Cables up to 4.5 mm thick run through the middle of a robot joint, and this part turns with the output at up to 180 rpm and keeps them off a rotor shaft that spins round it at 3,515 rpm. With the joint's rear face as zero, it runs in a 6 mm bore bearing at 1.2 to 4.2 mm, carries a sensor hub of 6 mm bore at 6.9 to 9.9 mm, passes through 7 mm bores at 10.3 to 11.1 mm (a fixed circuit board) and from 12.5 to 49.95 mm and a grease seal for a 6.5 mm shaft (free lip 6.3 mm) at 36.5 to 38.5 mm, and is driven by a 6 mm flange bore at 50.3 to 55.5 mm, against whose rear face it must also hold a 6 x 12 x 0.2 mm thrust washer. It enters the joint from the front, already fixed in the flange; yearly need, 1,500.

The cable and the 7 mm bores leave little room: a 5 mm bore and 6.5 mm outside give a 0.75 mm wall and 0.25 mm of clearance to the fast shaft.

The seal's lip slides at about π x 0.0065 x 3,335/60 = 1.1 m/s. That calls for a hard, smooth surface, so the tube is 420 stainless, turned from drawn tube, hardened to 50 HRC and ground outside between its mouths.

Both ends step down. The front seat is 6.03 mm, a press in the flange, and its shoulder traps the thrust washer. The flange's bore opens to 6.6 mm at its rear face, so nothing backs the washer behind the 6.5 mm shoulder and a hard push would dish it. A stop flush with the bore's front end at 55.5 mm would not save it, since the 5.4 mm seat less the 5.2 mm bore leaves just the washer's 0.2 mm and nothing for errors in length. The flange's designer is therefore asked to shrink its chamfer from 0.3 to 0.1 mm, so that its bore opens to only 6.2 mm and its face backs the washer under the shoulder; the tube's own 0.15 mm chamfer still leads it in. Until the flange has this, a hard push can still dish the washer. The sensor hub's seat is also 6.03 mm, so the hub keeps its angle when warm. The rear journal is 5.99 mm and slides into its bearing. A 1 mm ramp from 6.3 to 6.5 mm opens the seal's lip gently. It starts at the lip's own free diameter, where a square corner can nick a lip met off centre, so that corner is rounded by 0.05 mm and polished; 0.1 mm would leave the sensor hub almost no face to stop against. Both mouths flare to 5.5 mm. A bare corner of about 110° at the end of each flare can chafe a cable that bends away there, so both corners are rounded by 0.1 mm and polished.

The part in FreeCAD (millimetres):

```python
"""Centre tube. Turns with the output and guards the host's cables from the rotor shaft; hard and ground under its seal.
Stations (_Z) count from the joint's rear face; the solid's own z = 0 is the tube's rear end, 1.2 mm ahead of that face."""

import math

import FreeCAD as App
import Part
from FreeCAD import Vector

LENGTH = 59.5
THROUGH_D = 5
LEAD_IN = 0.3
BEARING_SLIP = 0.01
MAIN_Z = 51.7
SEAL_SQUEEZE = 0.2
SHOULDER_T = 1.4
FLANGE_Z = MAIN_Z - SHOULDER_T
PILOT_DEPTH = 4
WASHER_T = 0.2
TUBE_BEARING, TUBE_BEARING_Z = (6, 10, 3), 1.2  # MR106
TUBE_PRESS = 0.03
TUBE_D = 6.5
TUBE_END_D = TUBE_BEARING[0]
TUBE_JOURNAL, TUBE_PRESS_D = TUBE_END_D - BEARING_SLIP, TUBE_END_D + TUBE_PRESS
TUBE_TOP_Z, TUBE_SHOULDER_Z = LENGTH - PILOT_DEPTH, FLANGE_Z - WASHER_T  # the shoulder holds the thrust washer to the flange
MOUTH_D, MOUTH_L, TUBE_RAMP_L = 5.5, 0.7, 1
OUTPUT_HUB_Z = 6.9
OUTPUT_HUB_TOP_Z = 9.9
# Corners as (diameter, station, chamfer); a negative chamfer is a radius, polished for the cable or the seal's lip
TUBE = [
    (MOUTH_D, TUBE_BEARING_Z, -0.1), (TUBE_JOURNAL, TUBE_BEARING_Z, 0.15), (TUBE_JOURNAL, OUTPUT_HUB_Z - LEAD_IN), (TUBE_PRESS_D, OUTPUT_HUB_Z), (TUBE_PRESS_D, OUTPUT_HUB_TOP_Z),
    (TUBE_D - SEAL_SQUEEZE, OUTPUT_HUB_TOP_Z, -0.05), (TUBE_D, OUTPUT_HUB_TOP_Z + TUBE_RAMP_L), (TUBE_D, TUBE_SHOULDER_Z), (TUBE_PRESS_D, TUBE_SHOULDER_Z),
    (TUBE_PRESS_D, TUBE_TOP_Z, 0.15), (MOUTH_D, TUBE_TOP_Z, -0.1), (THROUGH_D, TUBE_TOP_Z - MOUTH_L), (THROUGH_D, TUBE_BEARING_Z + MOUTH_L)]


def section(corners):
    """Half section of a turned piece, on the XZ plane."""
    origin = min(corner[1] for corner in corners)
    points = [Vector(corner[0] / 2, 0, corner[1] - origin) for corner in corners]
    edges = []
    ends = []  # where the outline enters and leaves each corner
    for i, corner in enumerate(corners):
        point = points[i]
        size = corner[2] if len(corner) == 3 else 0
        if size == 0:
            ends.append((point, point))
            continue
        back = (points[i - 1] - point).normalize()
        ahead = (points[(i + 1) % len(points)] - point).normalize()
        if size > 0:
            start, end = point + back * size, point + ahead * size
            edges.append(Part.LineSegment(start, end).toShape())
        else:
            radius = -size
            half_angle = back.getAngle(ahead) / 2
            setback = radius / math.tan(half_angle)
            start, end = point + back * setback, point + ahead * setback
            middle = point + (back + ahead).normalize() * (radius / math.sin(half_angle) - radius)
            edges.append(Part.Arc(start, middle, end).toShape())
        ends.append((start, end))
    for i in range(len(ends)):
        edges.append(Part.LineSegment(ends[i - 1][1], ends[i][0]).toShape())
    return Part.Face(Part.Wire(Part.sortEdges(edges)[0]))


tube = section(TUBE).revolve(Vector(0, 0, 0), Vector(0, 0, 1), 360)

result = tube
Part.show(result)
```
